Inside a flat vacuum case, this part takes the push of a link and passes it to the wheels and folding links that seat a valve gate. Origin: the case's mid-plane at the rear axle. x points away from the port, y along the axle, z to the gate.

- Axle pins, 4.97 mm, at x = 0, z = −0.3. Wheels, 31.4 x 6.5 mm, start at y = ±39.1. Folding links fill y = ±16.2 to ±19.2.
- Push link, 6 mm thick with an 11 mm wide eye, swings on a pin along z at x = 16, y = 0.
- Side rollers, 20 x 6 mm, on like pins at x = 26.5, y = −37.8 and +37.4.
- These three pins are 4.97 mm, with 8 mm heads 1.5 mm high, and grip 12.6 mm.
- The travelling gate rests on this part at z = 8.9; no pin head may touch it.
- All pins are of 17-4PH stainless.
- Return spring: with the valve open, a foot of 2 mm wire lies in the bar at y = 8, z = 2.2, from x = 7.5 to 11.5, and pushes toward the gate.
- Front carriage: its knuckles, 4.7 mm in radius, fill y = ±19.4 to ±27 and hinge on the folding links' far ends, which swing from x = −9.6, z = 3.9 to x = −8.3, z = 6.1.
- Case: y = ±47.8, z = ±16.
- Load: 1.3 kN along x, 0.55 kN along y.
- Dry, 150 °C. 400 a year.

Everything meets here at right angles, so one block of stainless 304, milled from both faces and the rear edge and drilled from the ends, holds the pin holes true to each other better than a welded frame would.

A cross bar from x = 7.5 to 32.5 mm carries the link and rollers. Two arms reach forward from it to the axle, from y = 19.4 to 39 mm on each side. That gives each axle pin 19.6 mm of hole. Half the push on it is 650 / (5 × 19.6) = 6.6 MPa on average, but the folding link bears 11.5 mm off the hole's middle, which brings the inner end to about 6.6 × (1 + 6 × 11.5 / 19.6) = 30 MPa along x. With the gate seated the link also slopes, so link and wheel press the pin in opposite directions along z with 650 × 6.4 / 8.3 = 500 N each, 24.7 mm apart. That tilts the pin in its hole and adds 6 × 500 × 24.7 / (5 × 19.6²) = 39 MPa along z, together √(30² + 39²) = 49 MPa. The push pin bears on two 3 mm cheeks, with √(1300² + 550²) / (5 × 6) = 47 MPa. Stainless 304 yields only at about 205 MPa, but dry on 17-4PH pins it can gall from about 14 MPa. So as drawn the dry holes can seize: before the part is made, its five pins must get a sputtered film of molybdenum disulphide, about 1 µm thick, for which their 0.03 mm of play has room.

A 6.4 mm slot holds the 6 mm link and rollers with 0.2 mm on each side. Between y = ±13 it runs right through the bar.

The bar's top is the gate's rest at 8.9 mm. The three pin heads are sunk 2.7 mm in 10 mm counterbores, so they stay below the gate, and the metal they grip is 12.4 mm thick. The arms are cut lower, to 4.2 mm, and rounded at their tips.

CAD program (FreeCAD, mm):

```python
"""Rear carriage. z points to the gate, which rests on the bar while it travels; the axles lie along y."""

import math

import FreeCAD as App
import Part
from FreeCAD import Vector

SEAT_PROUD = 0.5
EDGE = 0.5
CASE_W = 101.6
CASE_T = 38
WALL = 3
INNER_W, INNER_T = CASE_W - 2 * WALL, CASE_T - 2 * WALL
PIN_HOLE = 5
THIN = 3
THICK = 6
SIDE_PLAY = 0.2
FORK_GAP = THICK + 2 * SIDE_PLAY
FORK_W = FORK_GAP + 2 * THIN
GATE_T = 4.4
LIFT = 2.2
LUG_OUT = 16
KNUCKLE = 4.5
KNUCKLE_R = 4
CARRIAGE_HALF = 39
CORNER_R = 3.2
REAR_BAR = (7.5, 32.5)
PUSH_X, SLOT_L, HEAD_SINK_D = 16, 26, 10  # the push link's pin, behind the rear axle
ROLLER_D, ROLLER_X, ROLLER_PLAY, CHEEK_X, CHEEK_HALF = 20, 26.5, 0.4, 20, 44
WHEEL_D = 31.4
TOGGLE_IN = LUG_OUT + SIDE_PLAY
ARM_IN = TOGGLE_IN + THIN + SIDE_PLAY
ROLLER_Z = (INNER_W - ROLLER_D) / 2
ROLLERS = [(ROLLER_X, -ROLLER_Z), (ROLLER_X, ROLLER_Z - ROLLER_PLAY)]  # the push link presses the one at -y on the case, so all play is at the other
AXLE_Y = (INNER_T - WHEEL_D) / 2
GATE_Y = -INNER_T / 2 + SEAT_PROUD + LIFT
REST_H = -(GATE_Y + GATE_T)


def cross_hole(d, x=0, z=0, turn=0):
    """A hole right through, along y or turned from it about z."""
    axis = Vector(math.sin(math.radians(turn)), -math.cos(math.radians(turn)), 0)
    return Part.makeCylinder(d / 2, 2 * CASE_W, Vector(x, 0, z) - axis * CASE_W, axis)


front, back = REAR_BAR
half = [(back, CHEEK_HALF), (CHEEK_X, CHEEK_HALF), (CHEEK_X, CARRIAGE_HALF), (-KNUCKLE, CARRIAGE_HALF),
        (-KNUCKLE, ARM_IN), (front, ARM_IN)]
outline = half + [(x, -y) for x, y in reversed(half)]
plan = Part.Face(Part.makePolygon([Vector(x, y, -FORK_W / 2) for x, y in outline + outline[:1]]))
carriage = plan.extrude(Vector(0, 0, FORK_W / 2 + REST_H))
corners = []
for e in carriage.Edges:
    c = e.CenterOfMass
    if e.BoundBox.ZLength > 1 and (c.x > ROLLER_X or c.x > 0 and abs(c.y) < CHEEK_HALF - 1):
        corners.append(e)
carriage = carriage.makeFillet(CORNER_R, corners)

knuckle_top = KNUCKLE - AXLE_Y
carriage = carriage.cut(Part.makeBox(back, INNER_W, REST_H, Vector(front - back, -INNER_W / 2, knuckle_top)))
carriage = carriage.makeFillet(KNUCKLE_R, [e for e in carriage.Edges
                                           if abs(e.CenterOfMass.x + KNUCKLE) < 0.01
                                           and abs(e.CenterOfMass.z - knuckle_top) < 0.01])

# the side rollers and the push link lie between these cheeks
gap = Part.makeBox(back, INNER_W, FORK_GAP, Vector(ROLLER_X - ROLLER_D / 2 - EDGE, -INNER_W / 2, -FORK_GAP / 2))

# for the link's eye and the spring's foot
r = FORK_GAP / 2
y = SLOT_L / 2 - r
slot = Part.Wire([
    Part.LineSegment(Vector(0, -y, -r), Vector(0, y, -r)).toShape(),
    Part.Arc(Vector(0, y, -r), Vector(0, y + r, 0), Vector(0, y, r)).toShape(),
    Part.LineSegment(Vector(0, y, r), Vector(0, -y, r)).toShape(),
    Part.Arc(Vector(0, -y, r), Vector(0, -y - r, 0), Vector(0, -y, -r)).toShape(),
])
carriage = carriage.cut(gap).cut(Part.Face(slot).extrude(Vector(back, 0, 0)))

for x, y in [(PUSH_X, 0), *ROLLERS]:
    carriage = carriage.cut(Part.makeCylinder(PIN_HOLE / 2, FORK_W + REST_H, Vector(x, y, -FORK_W)))
    carriage = carriage.cut(Part.makeCylinder(HEAD_SINK_D / 2, REST_H - FORK_W / 2, Vector(x, y, FORK_W / 2)))
carriage = carriage.cut(cross_hole(PIN_HOLE, z=-AXLE_Y))

result = carriage.removeSplitter()
Part.show(result)
```
